- Two people lift a 380 N battery module by plastic hand pockets, one at each end. This part takes the lift from the pocket's roof into the steel end wall, so that the plastic is only pressed.
- Datum: where the pocket's roof meets the end wall; up and outward, mm.
- The wall is flat sheet, 1.21 thick. It is the side of a sealed box and must not be pierced.
- The roof is flat over a width of 107 at one end of the module and 122 at the other. It drops slightly toward the wall, so it touches first at the outside.
- From 28 outward, a flange of the pocket rises above the roof.
- Load: half the module, 190 N upward, at the outermost point of contact.
- Two per module and ten per product: 200,000 a year.
- Damp air, -10 to +50 °C.

An L of steel sheet does this: one leg lies over the pocket's roof, the other goes up the wall, where the pocket is not in the way. It is spot welded, which leaves the sealed wall whole. I blank and fold it from DC01 and coat it with the housing.

Both legs are 24 mm. The outer one therefore ends 4 mm before the pocket's flange. The length of 104 mm stays within the flat part of the narrower roof, 107 mm, so the same angle serves both ends.

The roof touches at the tip first, so I put the whole 190 N there. The lever to the upright leg is 24 - 1.5 = 22.5 mm, and the section 104 x 1.52 mm: 190 x 22.5 / (104 x 1.52² / 6) = 107 MPa, which DC01 takes. In the wall's own gauge of 1.21 mm it would be 170 MPa, too little reserve for a module that is jerked up.

CAD program (build123d, mm):

```python
"""Lifting angle. The handle's roof lifts the module by this."""

from build123d import *

THICK = 1.52
ANGLE_L, ANGLE_LEG = 104, 24


def folded(plane, middle_line, t, length):
    """Bent sheet: its middle line lies in the plane, and it runs half the length to each side."""
    with BuildPart() as part:
        with BuildSketch(plane):
            with BuildLine():
                FilletPolyline(*middle_line, radius=1.5 * t)
            trace(line_width=t)
        extrude(amount=length / 2, both=True)
    return part.part


half = THICK / 2

result = folded(Plane.YZ, [(ANGLE_LEG, half), (half, half), (half, ANGLE_LEG)], THICK, ANGLE_L)
```
